- First support for an air hose and two cables that climb from the floor to a robot's arm. It turns with the robot's turret.
- Datum: the turret's upright axis and the floor plate.
- Fixed to an upright flat on the turret's back, 89.5 mm from the axis, with two M4 threads 14 mm apart at a height of 212 mm.
- The lines pass upward 165 mm from the axis, through a rubber grommet made for a 20 mm hole in a 4 mm panel.
- The robot's fixed base reaches up to 182 mm behind the turret, and the stay sweeps over it.
- Pull of the lines: take 50 N up or down.
- Flour dust, daily wiping; 1,500 a year.

The lines need an eye 75.5 mm out from an upright face: an angle with one bend. I cut it by laser from 4 mm S355, which fits the grommet's groove, and bend it on the brake. Zinc plating stands the wiping.

The long leg is level, with its underside at 196 mm, so it passes 14 mm above the base. It is 30 mm wide, which leaves 5 mm on each side of the 20 mm eye, and ends 15 mm beyond the eye's middle.

The bending at the heel is 50 N x 75.5 mm = 3,800 N mm. On a section of 30 x 4 mm, or 80 mm³, that makes 47 MPa, so no rib is needed.

The short leg points up. Its two 4.5 mm holes lie 16 mm above the heel, where a driver comes in freely from behind. The bend holds the lowest 8 mm off the turret, so a downward pull loads the screws with about 470 N together. An upward pull is worse: it tips the stay about its top edge, only 7 mm above the screws, and loads them with about 540 N together, which is little for two M4. It also brings the whole 3,800 N mm to the section through the holes, where 21 x 4 mm, or 56 mm³, are left. That makes just under 70 MPa, far below the steel's 355.

The model, in build123d:

```python
"""Hose stay. The foot is the short leg: its face on the turret is z = 0, and z points away from the turret. The underside of the long leg is y = 0, and -y is up."""

from collections import namedtuple
from build123d import *

X, Y, Z = Vector(1, 0, 0), Vector(0, 1, 0), Vector(0, 0, 1)
PLATE = 4
CLEAR = {3: 3.4, 4: 4.5, 5: 5.5, 6: 6.6, 8: 9}
STAY_FACE, STAY_Y, STAY_EYE, STAY_HOLES, STAY_SCREW_Y, EYE = 89.5, 196, 165, 14, 212, 20


def pierced(face, *holes):
    """A flat with holes (points, d) and slots (points, d, travel along x)."""
    with BuildSketch() as flat:
        add(face)
        for points, d, *travel in holes:
            with Locations([(Vector(p).X, Vector(p).Y) for p in points]):
                if travel:
                    SlotCenterToCenter(travel[0], d, mode=Mode.SUBTRACT)
                else:
                    Circle(d / 2, mode=Mode.SUBTRACT)
    return flat.sketch


Angle = namedtuple("Angle", "thickness width foot leg holes hole")
STAY_REACH = STAY_EYE - STAY_FACE
HOSE_STAY = Angle(PLATE, (-15, 15), [(-15, -23), (15, -23)], [(-15, STAY_REACH + 15), (15, STAY_REACH + 15)], [(s * STAY_HOLES / 2, STAY_Y - STAY_SCREW_Y) for s in (-1, 1)], CLEAR[4])


def flap(angle, points, root):
    with BuildSketch() as flat:
        with BuildLine():
            Polyline((angle.width[0], root), *points, (angle.width[1], root), close=True)
        make_face()
        fillet([v for v in flat.vertices() if abs(v.Y - root) > 0.01], angle.thickness / 2)
    return flat.sketch


def angle_flaps(angle):
    """The flat of the foot and the flat of the leg."""
    foot, leg = flap(angle, angle.foot, -2 * angle.thickness), flap(angle, angle.leg, 2 * angle.thickness)
    return pierced(foot, (angle.holes, angle.hole)), pierced(leg, ([(0, STAY_REACH)], EYE)) if angle is HOSE_STAY else leg


angle = HOSE_STAY

t, (foot, leg) = angle.thickness, angle_flaps(angle)
with BuildPart() as bracket:
    extrude(foot, t, dir=Z)
    revolve(bracket.faces().sort_by(Axis.Y)[-1], Axis((0, -2 * t, 2 * t), X), 90)
    extrude(Plane.XZ * leg, t, dir=-Y)

result = bracket.part
```
